Please design the axle for a small finger roller on a flute key. It is fixed at one end only, in a cast brass lever.

The lever offers a boss 3.4 mm across. From the boss's face there is 5.85 mm of metal along the axle, to be bored and tapped to suit you. The roller has a 2.25 mm bore, 11.5 mm long, and then a recess 2.8 mm across and 1.5 mm deep at its outer end. It needs 0.2 mm of end play, which must not depend on how hard the axle is tightened.

A finger may press with 10 N at the roller's middle, 6.6 mm from the boss, and now and then near its outer end. Sweat gets in. A repairer must be able to remove the axle with a screwdriver. 4,000 a year.

This is a cantilever, so what matters is the section at the boss's face. If the thread began there, its 1.15 mm relief would see 66 N·mm / 0.149 mm³ = 440 MPa, above the yield strength of annealed 303 stainless steel. So the plain 2.19 mm shank goes 2.5 mm into the boss and takes the bending: 66 / 1.03 = 64 MPa, or about 126 MPa with the finger at the outer end.

Behind the shank come a 1 mm relief and an M1.6 × 0.35 thread. They are 3.3 mm long together, so the axle ends just inside the lever's far face. The shank's shoulder seats on the floor of its bore. With 14.2 mm from there to the head, the 0.2 mm of play is set by length, not by tightening.

The head, 2.7 mm across and 1.3 mm thick, sinks into the roller's recess and has a 0.4 mm slot. The axle is turned from 303, which machines cleanly and needs no plating.

CAD program (CadQuery, mm):

```python
"""Roller axle. z = 0 is the shank's shoulder, so the boss's face is at z = 2.5; the head is at the top."""

import cadquery as cq

THREAD_D = 1.6
RELIEF_D = 1.15
RELIEF_L = 1
SLOT_W = 0.4
SLOT_DEEP = 0.6
TIP_CHAMFER = 0.25
ROLLER_L = 13
ROLLER_RECESS_L = 1.5
ROLLER_PLAY = 0.2
AXLE_D, AXLE_HEAD_D, AXLE_HEAD_L, AXLE_THREAD_L = 2.19, 2.7, 1.3, 3.3
PILOT_L = 2.5
AXLE_L = PILOT_L + ROLLER_L - ROLLER_RECESS_L + ROLLER_PLAY
d = AXLE_D
length = AXLE_L
thread_l = AXLE_THREAD_L
head_d = AXLE_HEAD_D
head_l = AXLE_HEAD_L

rod = (
    cq.Workplane("XY")
    .circle(d / 2)
    .extrude(length)
    .faces(">Z")
    .workplane()
    .circle(head_d / 2)
    .extrude(head_l)
    .faces("<Z")
    .workplane()
    .circle(RELIEF_D / 2)
    .extrude(RELIEF_L)
    .faces("<Z")
    .workplane()
    .circle(THREAD_D / 2)
    .extrude(thread_l - RELIEF_L)
    .faces("<Z")
    .edges()
    .chamfer(TIP_CHAMFER)
    .faces(">Z")
    .workplane()
    .rect(2 * d, SLOT_W)
    .cutBlind(-SLOT_DEEP)
)

result = rod
```
